We need the lid of a sealed lithium pack, 1,000 a year. Datum: the middle of the case's rim, z up, x forward. The rim is 79 x 282 mm with 4 mm corners and a 2.2 mm wall. The lid is never reopened.

- The cells reach to z = -0.4.
- A gauge at (19, -100) has a 16 x 36 mm neck, 11 mm deep, under a 22 x 42 mm flange.
- A relief vent at (19, 100) fits a 20 mm hole in a 2.5 mm wall and needs free space below.
- A carrying bail, 116 mm wide and 6.35 thick, with arms 9 mm wide, turns on two pins, 3 x 12 mm, at x = 0. It reaches 36 mm from them and folds flat to either side.

Lifting with a jerk puts 95 N on the bail. The robot's hatch comes down to about z = 2.6 over the rear edge, and leaves 18 mm over the front half. Rain may drip on the lid.

A pack that stays shut can be welded, so the lid is moulded in flame-retardant PC-ABS, 2.5 mm thick. A 1.5 mm tongue underneath finds the case's wall for the weld. It has 0.3 mm of play a side: a difference in shrinkage of 0.1% takes 0.28 mm over its length, so with only 0.05 mm a side it might not go in. An ultrasonic weld can't be trusted to seal between flat faces, so a ridge 0.5 mm high runs all round, 1.1 mm in from the edge, and melts into the joint. When it lands on the rim, the tongue is already 1 mm inside the case.

The cells fill the case to its rim, so everything must stand above the lid. The gauge gets a hollow dome 14 mm high, which keeps its 11 mm neck clear of the cells. The dome's opening is 16.3 x 36.3 mm, since one of 16 x 36 mm would leave the neck no play; the flange still covers it. The vent sits on a boss 6 mm high, cored from below to leave a 2.5 mm wall and room for gas.

Two lugs, 14 x 6 mm, take the bail's pins. Each carries 48 N on 3 x 6 mm of bearing, 2.7 MPa on average. But the pin stands out of the lug, 5.5 mm into the bail, and its load lies 6.25 mm from the lug's middle. That adds 6 x 48 x 6.25 / (3 x 6²) = 16.7 MPa at the inner edge, about 19 MPa in all, which PC-ABS bears with its yield near 50 MPa. Their holes are drilled afterwards, which saves slides in the mould. Four small posts hold the folded bail 2.3 mm off the lid, so a fingernail gets under it. It must lie forward before the hatch shuts: folded back, it stands up to z = 11.2, in the hatch's way. The rear top edge is bevelled by 1.5 mm, since a square one would almost touch the hatch.

The model, in CadQuery:

```python
"""Battery lid."""

import math
import cadquery as cq

SIDES = (1, -1)  # left, right
DRAFT, CORE_DRAFT = 1, 0.55
HATCH_PIN = 3
THICK = 6.35
BATTERY_W = 79
BATTERY_L = 282
BATTERY_WALL = 2.2
LID_T = 2.5
BAIL_HALF = 58
BAIL_BAR = 9
BAIL_LUG = 6
BAIL_Z = LID_T + 5.5
VENT_AT, VENT_D, VENT_BOSS, VENT_Z = (19, 100), 20, 30, 6  # on the pack's lid
GAUGE_X, GAUGE_Y = 19, -100


def oblong(width, length, r, by=0):
    """A rounded rectangle, moved inward."""
    return cq.Sketch().rect(width - 2 * by, length - 2 * by).vertices().fillet(max(r - by, 0.5))


def battery_plan(by=0):
    return oblong(BATTERY_W, BATTERY_L, 4, by)


def gauge_plan(by=0):
    return oblong(32, 52, 5, by)


def lofted(*sections):
    """A solid through sections, each a height and an outline."""
    return (
        cq.Workplane("XY")
        .placeSketch(*[plan.moved(cq.Location((0, 0, z))) for z, plan in sections])
        .loft(ruled=True)
    )


# its rear edge is bevelled under the hatch's slope
x0, x1 = LID_T - 1 - BATTERY_W / 2, BATTERY_W / 2 - 0.05
top = oblong(x1 - x0, BATTERY_L - 0.1, 4).moved(cq.Location(((x0 + x1) / 2, 0, 0)))
lid = lofted((0, battery_plan()), (1, battery_plan()), (LID_T, top))

vent_h = VENT_Z - LID_T
vent_boss = cq.Solid.makeCone(
    VENT_BOSS / 2 + vent_h * math.tan(math.radians(2 * DRAFT)),
    VENT_BOSS / 2,
    vent_h,
    cq.Vector(*VENT_AT, LID_T),
)
lid = lid.union(cq.Workplane(obj=vent_boss))

lid = lid.union(
    cq.Workplane("XY", origin=(GAUGE_X, GAUGE_Y, LID_T))
    .placeSketch(gauge_plan())
    .extrude(14 - LID_T, taper=2 * DRAFT)
)

for side in SIDES:
    lid = lid.union(
        cq.Workplane("XY", origin=(0, side * (BAIL_HALF + 0.5 + BAIL_LUG / 2), LID_T))
        .placeSketch(oblong(14, BAIL_LUG, 1))
        .extrude(BAIL_Z + 5 - LID_T, taper=CORE_DRAFT)
    )

# the bail rests on these, with room for a fingernail under its bar
lid = lid.union(
    cq.Workplane("XY", origin=(0, 0, LID_T))
    .rarray(40, 2 * (BAIL_HALF - BAIL_BAR / 2), 2, 2)
    .rect(8, 2)
    .extrude(BAIL_Z - THICK / 2 - LID_T, taper=DRAFT)
)

# a tongue that locates it for welding, with play for shrinkage
tongue_in = 1.5 * math.tan(math.radians(2 * DRAFT))
tongue = lofted(
    (-1.5, battery_plan(BATTERY_WALL + 0.3 + tongue_in)),
    (0, battery_plan(BATTERY_WALL + 0.3)),
).cut(
    cq.Workplane("XY", origin=(0, 0, -1.5))
    .placeSketch(battery_plan(BATTERY_WALL + 1.55))
    .extrude(1.5)
)
lid = lid.union(tongue)

# a ridge that melts on the rim and seals the weld
ridge = lofted((-0.5, battery_plan(1.05)), (0, battery_plan(0.8))).cut(
    lofted((-0.5, battery_plan(1.15)), (0, battery_plan(1.4)))
)
lid = lid.union(ridge)

lid = lid.cut(
    cq.Workplane("XY", origin=(GAUGE_X, GAUGE_Y, 0))
    .placeSketch(gauge_plan(LID_T))
    .extrude(14 - LID_T, taper=2 * DRAFT)
)
# the gauge's neck has 0.15 of play a side
lid = lid.cut(
    cq.Workplane("XY", origin=(GAUGE_X, GAUGE_Y, 10))
    .placeSketch(gauge_plan(7.85))
    .extrude(4)
)

vent_r = VENT_BOSS / 2 - LID_T
vent_core = cq.Solid.makeCone(
    vent_r,
    vent_r - vent_h * math.tan(math.radians(CORE_DRAFT)),
    vent_h,
    cq.Vector(*VENT_AT, 0),
)
lid = lid.cut(cq.Workplane(obj=vent_core))
lid = lid.cut(cq.Workplane("XY", origin=(*VENT_AT, 0)).circle(VENT_D / 2).extrude(VENT_Z))

# the bail's pin holes, through both lugs
lid = lid.cut(
    cq.Workplane("XZ", origin=(0, 0, BAIL_Z))
    .circle(HATCH_PIN / 2)
    .extrude(BAIL_HALF + 0.5 + BAIL_LUG, both=True)
)

result = lid
```
